In a 48 V battery module, two copper bars are soldered flat on the management board. Each turns up at its end into a tab, 25 mm wide and 3 mm thick, to which a power conductor is bolted. This part keeps the bolts' torque out of the board and its solder.

Origin: left standoff's axis, on the board's top face; y points toward the tabs, z up.

- M4 standoffs under the board at x = 0 and 113, y = 0.
- Tabs centred at x = 21 and 89, from y = 14.2 to 17.2, up to z = 37.5. The conductors lie on their front faces.
- Behind each tab, at z = 25: a nut 12.7 mm across, and a bolt end reaching 12 mm back.
- The bars run underneath, with screw heads up to z = 5.2.
- A heat sink ends at y = -12.
- Torque: 12 N m at either tab, again at each service.
- Up to 57.6 V between the tabs; dry air.
- 1,000 a year.

The part has to carry 12 N m past the board and insulate two live tabs from each other. GPO-3 laminate does both, and at 1,000 a year it is sawn and milled without a mould.

Each tab lies in a groove 25.3 mm wide, whose cheeks stop it turning after 0.3 mm of play. The groove is 2 mm deep, so the 3 mm tab stands 1 mm proud and the conductor seats on copper. The torque ends as a couple on the two legs: 12,000 / 113 = 106 N each. The legs stand right over the standoffs, so this load goes straight through the board into them.

Between the legs a 7 mm high arch clears the screw heads by 1.8 mm. Behind each tab a pocket 15 mm wide leaves 13.5 mm for the 12 mm of nut and bolt end, and 9.5 mm of the 25 mm body remains behind it. Grooves and pockets run out at the top and into the arch, so a straight cutter makes them.

The model, in CadQuery:

```python
"""BMS bar support. An insulator that bridges both bars on two standoffs. Each tab lies in a groove, whose cheeks lead the bolt's torque past the board into the standoffs.

The model's origin is midway between the standoffs, on the support's front face and the board's top: x = 56.5, y = 16.2, z = 0 from the left standoff's axis."""

import cadquery as cq

CLEAR = {3: 3.4, 4: 4.5, 5: 5.5, 6: 6.6, 8: 9}
DEPTH = 250
SHEET = 2
UNDER_Y = -DEPTH / 2
FLOOR_Y = UNDER_Y + SHEET
CELL_H = 204.6
POLE_PITCH = 123
POLE_H = 2.6
FLOOR_LINER_T = 1
WALL_LINER_T = 0.5
CHANNEL = 176  # takes the longest cell, 174.7, between welded and coated walls
FRAME_W = 30
ROW_X = FRAME_W / 2 + WALL_LINER_T + CHANNEL / 2
CELL_Y = FLOOR_Y + FLOOR_LINER_T
POLE_Y = CELL_Y + CELL_H + POLE_H  # all bars that are bolted from the lid's side lie on this plane
INNER_X = ROW_X - POLE_PITCH / 2
BAR_W = 25
BAR_T = 3
BMS_AT = (13, -12)
BMS_HOLES = [(x, y) for x in (-144, -31, 45, 144) for y in (-80, 80)]  # on both sides of the bars and of each loom's socket
PACK_BAR_X = -110
SUPPORT_T, SUPPORT_H, SUPPORT_LEG, SUPPORT_ARCH = 25, 37, 12, 7  # the insulating support of the BMS bars' tabs
SUPPORT_GROOVE, SUPPORT_NUT_ROOM = (BAR_W + 0.3, 2), (15, 15.5)  # wide, deep

BMS_POSTS = [(BMS_AT[0] + x, BMS_AT[1] + y) for x, y in BMS_HOLES]
BMS_BARS = [PACK_BAR_X, -INNER_X]  # P-, B-
SUPPORT_POSTS = BMS_POSTS[1:4:2]  # the two beside the tabs
SUPPORT_L = SUPPORT_POSTS[1][0] - SUPPORT_POSTS[0][0] + SUPPORT_LEG
SUPPORT = (sum(x for x, y in SUPPORT_POSTS) / 2, POLE_Y - BAR_T + SUPPORT_GROOVE[1])
SUPPORT_HOLES = [(x - SUPPORT[0], y - SUPPORT[1]) for x, y in SUPPORT_POSTS]
SUPPORT_TAB_XS = [x - SUPPORT[0] for x in BMS_BARS]

support = (
    cq.Workplane("XY")
    .center(0, -SUPPORT_T / 2)
    .rect(SUPPORT_L, SUPPORT_T)
    .extrude(SUPPORT_H)
)
arch = (
    cq.Workplane("XY")
    .center(0, -SUPPORT_T / 2)
    .rect(SUPPORT_L - 2 * SUPPORT_LEG, SUPPORT_T)
    .extrude(SUPPORT_ARCH)
)
support = support.cut(arch)

for wide, deep in (SUPPORT_GROOVE, SUPPORT_NUT_ROOM):
    grooves = (
        cq.Workplane("XY")
        .pushPoints([(x, -deep / 2) for x in SUPPORT_TAB_XS])
        .rect(wide, deep)
        .extrude(SUPPORT_H)
    )
    support = support.cut(grooves)

result = (
    support.faces(">Z")
    .workplane(origin=(0, 0, SUPPORT_H))
    .pushPoints(SUPPORT_HOLES)
    .hole(CLEAR[4])
)
```
